Under the two outstretched hands of a photo booth robot lies a plate that ties them together and carries the screen on its post.

Datum: midway between the two rear hand fixings; x forward, y across.
- Hands: four M6 threads in their undersides, at x 0 and 100, y ±186.
- Post: 30 x 70 mm foot centred at x 10, with M6 threads at y ±20, screwed from below. Post and screen weigh 3.5 kg.
- Guests tap the screen, 280 mm above the plate, with up to 10 N. It should not sway visibly.
- In plain view: painted white, no wider than the hands (446 mm), with its front edge behind the finger tips at x 162.
- 150 a year.

Sway decides this part. A 10 N tap 280 mm up twists the plate with 1.4 N m on each side, over the 151 mm between post and hand. In 6 mm aluminium this twist moves the screen about 0.2 mm; in 4 mm it would be 0.7 mm. Strength is no issue. Aluminium keeps the plate's weight near 1 kg, where steel would be three times that.

It is a flat laser-cut rectangle, 150 x 430 mm, just inside the width of the hands, with 4 mm corners. All six holes are 6.6 mm, clearance for M6, so that small errors in the moulded hands can be taken up before the screws are tightened.

The part in build123d (millimetres):

```python
"""Tray plate. Here x counts from the middle of the robot: the brief's datum lies at x 138. The plate's top is at z 0."""

from itertools import product as pairs
from build123d import *

HAND_Y = 186
TRAY_X = 190
TRAY = (150, 430, 6)
SLEEVE_X = (138, 238)
POST_X = 148
POST_SCREW_Y = 20


def both(value):
    return -value, value


SLEEVES = list(pairs(SLEEVE_X, both(HAND_Y)))
POST_SCREWS = [(POST_X, y) for y in both(POST_SCREW_Y)]

with BuildPart() as plate:
    with BuildSketch(), Locations((TRAY_X, 0)):
        RectangleRounded(*TRAY[:2], 4)
    extrude(amount=-TRAY[2])
    with Locations(POST_SCREWS + SLEEVES):
        Hole(3.3)

result = plate.part
```
